A chiller shows its bath level in an upright glass tube behind the front cover. The tube's top is reached through a hole in the cover. This part keeps dirt out of it.

Heights count from the top of the glass.
- Glass: 12 mm outside, 9 mm bore
- Cover: wall from 0.8 to 3.8 mm above the glass, with a 9 mm hole in line with the bore
- Air must pass in and out as the level moves, or the reading is false
- The liquid, water or glycol from −20 to 100 °C, stays at least 108 mm below; its vapour can rise
- Lifted off by hand to clean the tube; must not slide off when the chiller is wiped
- No pressure and no load
- 1,500 a year

The cap must cover the tube without sealing it, so it sits loose. I mould it in polypropylene, which water and glycol vapour do not attack.

A plug 8 mm across hangs in the 9 mm bore. The ring of about 0.5 mm round it has an area of π/4 × (9² − 8²) = 13 mm². Air passes there and leaves through the 0.8 mm gap between glass and cover, so the head can rest on the cover and still not shut the tube.

The plug is 10 mm long. Four millimetres pass the cover and the gap, and six reach into the glass, so a cloth cannot push the cap aside.

The head is 18 mm across and covers the hole by 4.5 mm all round. Its upper edge is rounded by 1.5 mm.

A 4.5 mm core hollows the plug. Its wall is then 1.6 to 1.9 mm, close to the head's 2.4 mm, and does not sink as it cools. One degree of draft frees plug and core.

The part in CadQuery (millimetres):

```python
"""Glass cap. z = 0 is the underside of the head, which rests on the cover about 4 mm above the top of the glass; the plug points down."""

import cadquery as cq

GLASS_BORE = 9

cap = cq.Workplane("XY").circle(18 / 2).extrude(2.4).faces(">Z").edges().fillet(1.5)

# loose in the glass, so that it vents
stem = (
    cq.Workplane("XY")
    .workplane(invert=True)
    .circle((GLASS_BORE - 1) / 2)
    .extrude(10, taper=1)
)
bore = cq.Workplane("XY").workplane(offset=-10).circle(4.5 / 2).extrude(10, taper=1)

result = cap.union(stem).cut(bore)
```
